A robot's formed plastic hood needs support at its end edge, where it meets an upright metal wall. This small support joins the two. Datum: the wall's inner face, at the centre of its screw slot.

- Wall: 2 mm aluminium, with an upright slot of 4.5 x 7 mm for an M4 screw. Only its outer side can be reached once the hood is on.
- Hood: 3 mm ABS, its flat underside 97 mm above the datum. No screw may show on its top.
- The hood's height must be adjustable by about 1 mm, to set it just under a moving plate.
- Further in, an opening in the hood begins 65 mm from the wall.
- Load: the hood's own weight, and hands that pull or lean on its edge.
- Four per robot, 400 a year. Indoors.

An angle is enough here: an upright that lies against the wall and a foot that is bonded under the hood, so nothing shows on top. It is laser-cut from 2 mm aluminium 5052-H32 and folded once.

The foot reaches 26 mm inward, which leaves 39 mm to the hood's opening. With a width of 30 mm, and the bend taken off, about 22 x 30 mm of flat face is left for the adhesive.

Nobody can hold a nut behind the wall once the hood is seated, so the upright has a 5.4 mm hole for a self-clinching M4 nut. The screw goes in from outside. The wall's slot lets it move 1.5 mm up or down, so the hood is set to height first and then tightened. The upright runs 10 mm past the screw, which gives the joint a full face against the wall.

The part in CadQuery (millimetres):

```python
"""Hood leg. Bonded under a hood and screwed through the upright wall; the wall's inner face is x = 0, and inward is -x.

z counts from the floor: the centre of the wall's screw slot is z = LEG_Z.
"""

import cadquery as cq

WALL = 3  # formed ABS
HOOD_TOP = 292
LEG_W = 30
LEG_FOOT = 26
LEG_Z = 192
THIN = 2
CLINCH_HOLE = 5.4

top = HOOD_TOP - WALL

# Section of the bent sheet, with an inside radius of THIN
leg = (
    cq.Workplane("XZ")
    .moveTo(0, LEG_Z - 10)
    .lineTo(0, top - 2 * THIN)
    .tangentArcPoint((-2 * THIN, 2 * THIN))
    .lineTo(-LEG_FOOT, top)
    .lineTo(-LEG_FOOT, top - THIN)
    .lineTo(-2 * THIN, top - THIN)
    .tangentArcPoint((THIN, -THIN))
    .lineTo(-THIN, LEG_Z - 10)
    .close()
    .extrude(LEG_W / 2, both=True)
)

clinch_hole = (
    cq.Workplane("YZ", origin=(0, 0, LEG_Z))
    .circle(CLINCH_HOLE / 2)
    .extrude(2 * THIN, both=True)
)

result = leg.cut(clinch_hole)
```
